Needed: the hand nut that locks a drone's folding arm, 1,600 a year. If it works loose in flight, the arm folds.

Everything is measured along the arm from the joint face, outward positive.

- Inner half: male M38x1.5 thread from -16.5 to -1 mm. Behind it an O-ring, 39 mm outside, is centred at -19 mm.
- Outer half: collar 36 mm across from 0 to 9 mm, then a 45° cone down to 33 mm, which continues outward.
- Tightened, the nut pulls the collar against the inner half. Thrust bends the joint with 17.5 N m.
- Released, it slides at least 40 mm outward over collar and arm, and stays on the arm.
- Turned by bare or gloved hand; dust and spray drift.

The nut has to pull evenly all round: 17.5 N m across a 36 mm collar is about 490 N at the rim. It is turned from 7075 tube, 35 mm long and 42 mm outside, with about 2 mm of wall over the thread. A smooth outside would give a wet glove too little grip to tighten it surely, so 36 grooves run along it from chamfer to chamfer, milled 0.5 mm deep with a 2 mm ball cutter. The glove sinks into them and pushes on their steep sides. They leave about 1.5 mm over the thread.

Its thread runs from -16 to 4 mm, so some 15 mm, or ten turns, engage. The crests of an M38x1.5 nut stand at about 36.4 mm, which just clears the 36 mm collar. That lets the nut slide outward over the joint once it is off.

At 9 mm the bore closes on a 45° cone to 33.2 mm. The cone seats on the collar and centres the nut, and the narrow end, 3 mm long with its cone, can't pass the collar, so the nut stays on the arm. The inner end has a plain 38.2 mm bore that squeezes the O-ring by 0.4 mm a side. Its drag keeps the nut from creeping under vibration.

The part in FreeCAD (millimetres):

```python
"""Fold sleeve. Grooved hand nut that pulls the outer half's collar against the inner half."""

import FreeCAD as App
import Part
from FreeCAD import Vector

FOLD_OD, COLLAR_D, COLLAR_L = 33, 36, 9
COLLAR_CONE = 1.5
FOLD_THREAD = 38
SLEEVE_D, SLEEVE_X0, SLEEVE_X1 = 42, -23, 12
SLEEVE_THREAD = (-16, 4)
GRIP_GROOVES, GRIP_CUTTER, GRIP_DEPTH = 36, 2, 0.5      # for wet gloves; 1.5 of wall stays over the thread


def turn(profile):
    """Revolves (radius, length) points about the X axis."""
    points = [Vector(x, r, 0) for r, x in profile]
    section = Part.Face(Part.makePolygon(points + points[:1]))
    return section.revolve(Vector(0, 0, 0), Vector(1, 0, 0), 360)


def lathe_section(outside, inside):
    """Closes a turned piece's outer and inner contours, which both run the same way."""
    return [*outside, *reversed(inside)]


MOUTH_R = FOLD_THREAD / 2 + 0.1
SLEEVE_OUTSIDE = [(SLEEVE_D / 2 - 1, SLEEVE_X0), (SLEEVE_D / 2, SLEEVE_X0 + 1), (SLEEVE_D / 2, SLEEVE_X1 - 1.5), (SLEEVE_D / 2 - 1.5, SLEEVE_X1)]
SLEEVE_INSIDE = [(MOUTH_R + 0.4, SLEEVE_X0), (MOUTH_R, SLEEVE_X0 + 1), (MOUTH_R, SLEEVE_THREAD[0]), (FOLD_THREAD / 2, SLEEVE_THREAD[0]),
                 (FOLD_THREAD / 2, SLEEVE_THREAD[1]), (MOUTH_R, SLEEVE_THREAD[1]), (MOUTH_R, COLLAR_L), (COLLAR_D / 2, COLLAR_L),
                 (FOLD_OD / 2 + 0.1, COLLAR_L + COLLAR_CONE - 0.1), (FOLD_OD / 2 + 0.1, SLEEVE_X1)]

sleeve = turn(lathe_section(SLEEVE_OUTSIDE, SLEEVE_INSIDE))

# Grip grooves, which run out in the chamfers at both ends
cutter = Part.makeCylinder(GRIP_CUTTER / 2, SLEEVE_X1 - SLEEVE_X0,
                           Vector(SLEEVE_X0, 0, SLEEVE_D / 2 - GRIP_DEPTH + GRIP_CUTTER / 2), Vector(1, 0, 0))
grooves = [cutter.rotated(Vector(0, 0, 0), Vector(1, 0, 0), i * 360 / GRIP_GROOVES) for i in range(GRIP_GROOVES)]
sleeve = sleeve.cut(grooves)

result = sleeve
Part.show(result)
```
